Behind a servo motor's stator, this part holds the rear bearing and the brake; measured back from its front face, it takes the stator housing's spigot (82.97 × 3.5 mm, O-ring 83 × 1), four M4 tie screws on a 90.5 mm circle at 60°, 120°, 240° and 300°, and a 35 mm bearing from 20.2 to 31.2 mm whose snap ring lies on a face at 28 mm. That face also carries a 66 mm brake (three M3 on a 73 mm circle at 30°, 150°, 270°) and a lead guard (two M3, 22 mm aside, 28.7 mm up), and an 82 mm bored rear housing slides over it until its shoulder stops on the 28 mm face, which squeezes a 1 mm gasket to 0.8 mm on a face at 17 mm, with four M4 on an 88 mm circle at 30°, 150°, 210° and 330°. A wiring board of 44 mm bore and 76 mm outside lies from 13.5 to 15.1 mm, on the coil heads' 77 mm insulator, with wire ends up to 16.3 mm; its leads leave rearwards above the brake, an earth lead ends here, and loads are 250 N along, 200 N across and 8 N m; 5,000 a year.

The shape is a deep dish with a hub inside it, which die casting in A380 gives in one piece; both ends are then turned.

The hub is 42 mm outside at its front, so it stands inside the board's 44 mm bore and costs no extra length. The web behind it is 4.5 mm thick, which gives the brake's M3 screws one and a half diameters of thread.

The dome is turned to 81.97 mm to centre the rear housing. Tie-screw heads sink in 7.5 mm counterbores to a seat at 8 mm, below the gasket face. The spigot's seat is 4 mm deep, half a millimetre more than the spigot, and a 0.8 mm rebate squeezes the O-ring by a fifth.

A notch 36 mm wide, starting 24.5 mm above the axis, lets the leads out over the brake. The earth screw has its own M4 thread and boss on the web's inner face.

CAD program (build123d, mm):

```python
"""Rear shield."""

import functools
import math
from build123d import *

FLANGE = 89
SHIELD_L = 17
SHIELD_SECTION = (44.15, 44.15, 45.6, 6.5, 28.4, 28.4)
SIDE_R, BAND_FOOT, BAND_CORNER_R, ROOT_R = 62, 33, 2, 1.8
RIB_CIRCLE, RIB_ANGLES = 88, (30, 150, 210, 330)
TIE_CIRCLE, TIE_ANGLES = 90.5, (60, 120, 240, 300)
STOCK = 0.5
LEAD_IN = 0.5
M3 = (3, 2.5, 0.5)
M4 = (4, 3.3, 0.7)
M4_CLEAR = 4.3
M4_HEAD_BORE = 7.5
DRILL_POINT = 140
LIP_L = 1.5
SEAT_D = 83
SEAT_L = 4
REBATE_D = 85.4
REBATE_L = 0.8
FRONT_SEAT, REAR_SEAT = [[(REBATE_D, -1), (REBATE_D, REBATE_L), (SEAT_D, REBATE_L), (SEAT_D, depth)] for depth in (SEAT_L + LIP_L, SEAT_L)]
REAR_ROOM_D = 79.6
REAR_BEARING = (15, 35, 11, 21.4)
BORE_MOUTH = 1
SHIELD_DRAFT = 1.1
DOME_D, DOME_PLAY, DOME_END, DOME_WEB = 82, 0.03, 28, 23.5
REAR_HUB_D, REAR_HUB_FROM, REAR_HUB_EDGE = 42, 14, 0.3
NOTCH_W, NOTCH_FOOT = 36, 24.5
TIE_SEAT, CASE_TAP = 8, (9.5, 12)
EARTH_AT, EARTH_BOSS_D, EARTH_BOSS_H = (-28, 0), 9, 0.5
BRAKE_CIRCLE = 73
BRAKE_ANGLES = (30, 150, 270)
FOOT_AT = (22, 28.7)
FOOT_SCREWS = [(way * FOOT_AT[0], FOOT_AT[1]) for way in (1, -1)]


def tan(degrees):
    return math.tan(math.radians(degrees))


def polar(radius, degrees):
    return radius * math.cos(math.radians(degrees)), radius * math.sin(math.radians(degrees))


def on_circle(diameter, angles):
    return [polar(diameter / 2, angle) for angle in angles]


RIB_CENTRES, TIE_CENTRES = on_circle(RIB_CIRCLE, RIB_ANGLES), on_circle(TIE_CIRCLE, TIE_ANGLES)


def half_section(corners):
    """A face to revolve about Z, from corners (diameter, z) or (diameter, z, fillet radius)."""
    with BuildSketch(Plane.XZ) as half:
        Polygon(*[(corner[0] / 2, corner[1]) for corner in corners], align=None)
        for diameter, z, radius in [corner for corner in corners if len(corner) == 3]:
            fillet(half.vertices().sort_by_distance((diameter / 2, z, 0))[0], radius)
    return half.sketch


def ring_section(bore, outside, start, end, edge=0):
    """The half section of a plain ring, with its four edges chamfered if edge is given."""
    if not edge:
        return half_section([(bore, start), (outside, start), (outside, end), (bore, end)])
    return half_section([(bore, start + edge), (bore + 2 * edge, start), (outside - 2 * edge, start), (outside, start + edge),
                         (outside, end - edge), (outside - 2 * edge, end), (bore + 2 * edge, end), (bore, end - edge)])


def drill_point(diameter):
    return diameter / 2 / tan(DRILL_POINT / 2)


def drilled_hole(diameter, depth):
    """What a drill takes away below z = 0."""
    with BuildPart() as hole:
        revolve(half_section([(0, 0), (diameter, 0), (diameter, -depth), (0, -depth - drill_point(diameter))]), Axis.Z)
    return hole.part


@functools.cache
def tapped_hole(thread, thread_depth, drill_depth):
    with BuildPart() as hole:
        add(drilled_hole(thread[1], drill_depth))
        revolve(ring_section(0, thread[0], -thread_depth, 0), Axis.Z)
    return hole.part


def motor_outline(section, grow=0.0, z=0.0):
    """The motor's cross-section at z: a circle with flattened sides, two ribs a side, and a band above and below."""
    side, top, round_r, rib_r, band_top, band_foot = (size + grow for size in section)
    rib_x, rib_y = RIB_CENTRES[0]
    with BuildSketch() as flanks:
        Rectangle(2 * side + 2, 2 * rib_y)
        for way in (1, -1):
            with Locations(Location((way * (side - SIDE_R - grow), 0), 90)):
                Circle(SIDE_R + grow, mode=Mode.INTERSECT)
    with BuildSketch(Plane.XY.offset(z)) as outline:
        Circle(round_r)
        Rectangle(2 * rib_x, 2 * top - 2, mode=Mode.INTERSECT)
        add(flanks.sketch)
        for angle in RIB_ANGLES:
            with Locations(Location(polar(RIB_CIRCLE / 2, angle), angle + 180)):
                Circle(rib_r)
        band = [(band_top, -top), (band_foot, -BAND_FOOT), (band_foot, BAND_FOOT), (band_top, top)]
        Polygon(*band, *[(-x, -y) for x, y in band], align=None)
        fillet([v for v in outline.vertices() if abs(v.Y) < top - 1], ROOT_R - grow)
        fillet([v for v in outline.vertices() if abs(v.Y) > top - 0.01], BAND_CORNER_R + grow)
    return outline.sketch


def drafted_body(section, grow, start, end, angle):
    """The cross-section, larger by grow at z = start, drawn to z = end and leaning in by angle."""
    way = math.copysign(1, end - start)
    with BuildPart() as prism:
        extrude(motor_outline(section, grow, start), amount=abs(end - start), dir=(0, 0, way))
        draft(prism.faces().sort_by(Axis.Z)[1:-1], Plane((0, 0, start), z_dir=(0, 0, way)), angle)
    return prism.part


def spigot_seat(seat, face, way):
    """The seat for the housing's spigot and the rebate for its O-ring, sunk from the face at z along way."""
    return half_section([(diameter, face + way * depth) for diameter, depth in [(0, -1), *seat, (0, seat[-1][1])]])


def rear_shield_room():
    """What the front half of the die forms: the room for coil heads and board, round the bearing hub."""
    bore = REAR_BEARING[1] - STOCK
    return half_section([(0, -STOCK), (REAR_ROOM_D, -STOCK), (REAR_ROOM_D - 2.2, DOME_WEB, 1.5), (REAR_HUB_D + 1, DOME_WEB, 0.8),
                         (REAR_HUB_D, REAR_HUB_FROM), (bore, REAR_HUB_FROM), (bore - 1.3, DOME_END + STOCK), (0, DOME_END + STOCK)])


def rear_shield_notch():
    """The way of the leads over the brake."""
    with BuildPart() as notch:
        with BuildSketch(Plane.XY.offset(DOME_END + STOCK)):
            with Locations((0, NOTCH_FOOT)):
                RectangleRounded(NOTCH_W, NOTCH_W, 3, align=(Align.CENTER, Align.MIN))
        extrude(amount=DOME_END - SHIELD_L, dir=(0, 0, -1), taper=3)
    return notch.part


def rear_shield_pins():
    """Leads for the screws' holes, which core out the ribs and the corners."""
    top = SHIELD_L + STOCK
    with BuildPart() as pins:
        for places, diameter, depth in ((TIE_CENTRES, M4_HEAD_BORE - STOCK, SHIELD_L - TIE_SEAT), (RIB_CENTRES, M4[1] - 0.3, CASE_TAP[0] - STOCK)):
            with Locations(*[(x, y, top) for x, y in places]):
                Cone(diameter / 2 - depth * tan(1.5), diameter / 2, depth, align=(Align.CENTER, Align.CENTER, Align.MAX))
    return pins.part


def rear_shield_casting():
    end = DOME_END + STOCK
    with BuildPart() as casting:
        add(drafted_body(SHIELD_SECTION, SHIELD_L * tan(SHIELD_DRAFT), -STOCK, SHIELD_L + STOCK, SHIELD_DRAFT))
        revolve(half_section([(0, SHIELD_L), (DOME_D + 1.4, SHIELD_L), (DOME_D + 0.7, end), (0, end)]), Axis.Z)
        revolve(rear_shield_room(), Axis.Z, mode=Mode.SUBTRACT)
        add(rear_shield_notch(), mode=Mode.SUBTRACT)
        add(rear_shield_pins(), mode=Mode.SUBTRACT)
        with Locations((*EARTH_AT, DOME_WEB)):
            Cone(EARTH_BOSS_D / 2, EARTH_BOSS_D / 2 + 0.3, EARTH_BOSS_H, align=(Align.CENTER, Align.CENTER, Align.MAX))
    return casting.part


bore, dome = REAR_BEARING[1], DOME_D - DOME_PLAY
with BuildPart() as shield:
    add(rear_shield_casting())
    split(bisect_by=Plane.XY, keep=Keep.TOP)
    revolve(spigot_seat(REAR_SEAT, 0, 1), Axis.Z, mode=Mode.SUBTRACT)
    revolve(half_section([(0, DOME_END), (dome - 2 * LEAD_IN, DOME_END), (dome, DOME_END - LEAD_IN), (dome, SHIELD_L), (2 * FLANGE, SHIELD_L),
                          (2 * FLANGE, 2 * DOME_END), (0, 2 * DOME_END)]), Axis.Z, mode=Mode.SUBTRACT)
    revolve(half_section([(0, REAR_HUB_FROM), (bore + 2 * BORE_MOUTH, REAR_HUB_FROM), (bore, REAR_HUB_FROM + BORE_MOUTH), (bore, DOME_END - REAR_HUB_EDGE),
                          (bore + 2 * REAR_HUB_EDGE, DOME_END), (0, DOME_END)]), Axis.Z, mode=Mode.SUBTRACT)
    with Locations(*[(x, y, SHIELD_L) for x, y in TIE_CENTRES]):
        CounterBoreHole(M4_CLEAR / 2, M4_HEAD_BORE / 2, SHIELD_L - TIE_SEAT)
    with Locations(*[(x, y, SHIELD_L) for x, y in RIB_CENTRES]):
        add(tapped_hole(M4, *CASE_TAP), mode=Mode.SUBTRACT)
    with Locations(*[(x, y, DOME_END) for x, y in on_circle(BRAKE_CIRCLE, BRAKE_ANGLES) + FOOT_SCREWS]):
        Hole(M3[0] / 2, DOME_END - DOME_WEB + 1)
    with Locations((*EARTH_AT, DOME_END)):
        Hole(M4[0] / 2, DOME_END - DOME_WEB + EARTH_BOSS_H)

result = shield.part
```
